Magnet body of a spring-applied holding brake in a servo motor. It pulls a steel armature 0.2 mm when energised. Datum: the pole face; depths run rearward; angles seen from the rear.

- Coil: potted ring, 50.2 to 76.8 across, 11 deep, 24 V; two 1.4 mm leads leave at 270°.
- Twelve springs, 5 across, on an 85 circle from 15°; 13.2 long with the armature 0.2 off the face. They push 517 N in all.
- Three M3 screws from the front on the same circle at 60°, 180° and 300°, reaching 4.5 in.
- Rear bracket: seat at 16.5, with a 46 mm pilot 1.5 high, and M4 threads on the 85 circle at 90°, 210° and 330°. The M4 screws go in from the front; their 7 mm heads lie on the pole face, in 8 mm notches in the armature.
- A bearing 40 mm across sits in that pilot, its front face at 15.3; it must not slide out forward.
- The steel shaft, 21.9 mm across, runs through.
- The housing's bore is 120. 5,000 a year.

The body is the magnet's iron, so I use mild steel and turn it from thick tube, which wastes little metal in the bore. At 5,000 a year a forging die isn't needed for so plain a shape. Zinc plating keeps off rust.

The bore is 34 mm and clears the shaft by 6 mm all round, so that little flux strays into it. From there to the coil pocket at 50 mm, the inner pole has 1,056 mm² of face. The pocket is 11.5 mm deep, so the coil lies 0.5 mm below the face and the armature can't strike it. Behind it 5 mm of steel remain, but the rear recess leaves the flux less: from the pocket's inner corner to the recess's corner it is 3.86 mm, or π × (25 + 23) × 3.86 = 582 mm². With about 1,730 mm² of outer pole, a pull of 517 N takes 0.92 mWb, which is 1.6 T there; mild steel carries that.

The outside is 93.5 mm, which leaves metal on both sides of the 5.5 mm spring pockets. These are 13 mm deep, so the springs are held over nearly their whole length. At the rear a recess 1.7 mm deep takes the pilot; its floor stands 0.5 mm before the bearing and keeps it in. A slot 5 mm wide lets the leads out.

The part in CadQuery (millimetres):

```python
"""Brake body. z = 0 is the pole face."""

from math import cos, radians, sin, tan
import cadquery as cq

BRAKE_D = 93.5
BRAKE_PCD = 85
BRAKE_PILOT = (46, 1.5)
BRAKE_BODY_L = 16.5
BRAKE_BORE_D = 34
BRAKE_COIL = (50, 77, 11.5)  # pocket: inner and outer diameter, depth
BRAKE_MOUNT_ANGLE = 90
SPACER_ANGLE = 60
LEAD_ANGLE = 270
LEAD_SLOT = (5, 4)
SPRINGS = 12
SPRING_ANGLE = 15
SPRING_POCKET = (5.5, 13)
PITCH = {3: 0.5, 4: 0.7, 6: 1.0, 8: 1.25}
CLEAR = {3: 3.4, 4: 4.5}
POINT = tan(radians(20))  # cone of a 140 degree drill
TAP_SPACER = (3, 8.5, 10)


def polar(r, angle):
    return r * cos(radians(angle)), r * sin(radians(angle))


def circle_of(d, count, start):
    return [polar(d / 2, start + 360 * k / count) for k in range(count)]


def revolved(points):
    """A solid turned about the z axis, from (radius, z) corners."""
    return cq.Workplane("XZ").polyline(points).close().revolve(360, (0, 0, 0), (0, 1, 0))


def tapped(d, tap_depth, drill_depth):
    """A tapped hole going up from z = 0."""
    core = (d - PITCH[d]) / 2
    tip = drill_depth + core * POINT
    return revolved([
        (0, 0), (d / 2, 0), (d / 2, tap_depth), (core, tap_depth), (core, drill_depth), (0.01, tip), (0, tip)])


BRAKE_HOLES = circle_of(BRAKE_PCD, 3, BRAKE_MOUNT_ANGLE)
SPACER_HOLES = circle_of(BRAKE_PCD, 3, SPACER_ANGLE)
SPRING_HOLES = circle_of(BRAKE_PCD, SPRINGS, SPRING_ANGLE)
BRAKE_RECESS = (BRAKE_PILOT[0], BRAKE_PILOT[1] + 0.2)  # its floor keeps the rear bearing in

inner, outer, depth = BRAKE_COIL
r, bore, seat = BRAKE_D / 2, BRAKE_BORE_D / 2, BRAKE_RECESS[0] / 2
part = revolved([
    (bore, 0), (inner / 2, 0), (inner / 2, depth), (outer / 2, depth), (outer / 2, 0), (r - 0.3, 0), (r, 0.3),
    (r, BRAKE_BODY_L - 0.3), (r - 0.3, BRAKE_BODY_L), (seat + 0.3, BRAKE_BODY_L), (seat, BRAKE_BODY_L - 0.3),
    (seat, BRAKE_BODY_L - BRAKE_RECESS[1]), (bore, BRAKE_BODY_L - BRAKE_RECESS[1])])

springs = cq.Workplane("XY").pushPoints(SPRING_HOLES).circle(SPRING_POCKET[0] / 2).extrude(SPRING_POCKET[1])
mounts = cq.Workplane("XY").pushPoints(BRAKE_HOLES).circle(CLEAR[4] / 2).extrude(BRAKE_BODY_L)
part = part.cut(springs).cut(mounts)

spacer_hole = tapped(*TAP_SPACER)
for x, y in SPACER_HOLES:
    part = part.cut(spacer_hole.translate((x, y, 0)))

lead = (
    cq.Workplane("XY")
    .center(BRAKE_PCD / 2, 0)
    .rect(14, LEAD_SLOT[0])
    .extrude(LEAD_SLOT[1])
    .rotate((0, 0, 0), (0, 0, 1), LEAD_ANGLE)
)
result = part.cut(lead)
```
